This is the flat pressing tool supplied with a one-ton bench press, one to each of 4,000 presses a year. It pushes bearings, bushes and pins with up to 9.8 kN.

It goes up into the ram's lower end, a 25 mm square steel face with a 10 mm bore, 15 mm deep, chamfered 1 mm at its mouth. A magnet lies 15.2 mm up the bore. It should hold the tool, but neither the magnet nor the bore's floor may take the pressing force. When the ram comes right down, the tool must disappear into an anvil slot 20 mm wide and 18 mm deep. Every millimetre it hangs below the ram is lost to the work. Users change it by hand.

The force should go straight into the ram's end face, so the tool is a disc with a shoulder and the shank only centres it. The head is 18 mm across, which enters the 20 mm slot with 1 mm each side. Outside the bore's chamfer the shoulder keeps about 127 mm², so 9,800 / 127 = 77 MPa.

The shank is 9.9 mm in diameter and 14.7 mm long. It ends 0.3 mm short of the bore's floor and 0.5 mm short of the magnet, which still pulls across that gap.

The head is only 5 mm thick, to save working height. A 0.5 mm radius under it removes the sharp corner, and the bore's chamfer clears it.

It is turned from C45 bar in one piece, then hardened and tempered, since its face meets hard bearing rings. Blackening keeps the sizes.

The part in FreeCAD (millimetres):

```python
"""Flat insert. Its shoulder passes the force to the end of the ram; the shank only centres it, and the magnet holds it across an air gap."""

import FreeCAD as App
import Part
from FreeCAD import Vector

BREAK = 0.5
TOOL_D, TOOL_DEPTH = 10, 15  # for shouldered tools with a 10 mm shank
INSERT_D, INSERT_T, SHANK_D, SHANK_L = 18, 5, TOOL_D - 0.1, TOOL_DEPTH - 0.3


def circles(shape, radius, z):
    return [
        e
        for e in shape.Edges
        if isinstance(e.Curve, Part.Circle)
        and abs(e.Curve.Radius - radius) < 1e-4
        and abs(e.Curve.Center.z - z) < 1e-4
    ]


head = Part.makeCylinder(INSERT_D / 2, INSERT_T, Vector(0, 0, -INSERT_T))
head = head.makeChamfer(
    BREAK / 2,
    circles(head, INSERT_D / 2, -INSERT_T) + circles(head, INSERT_D / 2, 0),
)
shank = Part.makeCylinder(SHANK_D / 2, SHANK_L)
shank = shank.makeChamfer(BREAK, circles(shank, SHANK_D / 2, SHANK_L))

result = head.fuse(shank).removeSplitter()
result = result.makeFillet(BREAK, circles(result, SHANK_D / 2, 0))
Part.show(result)
```
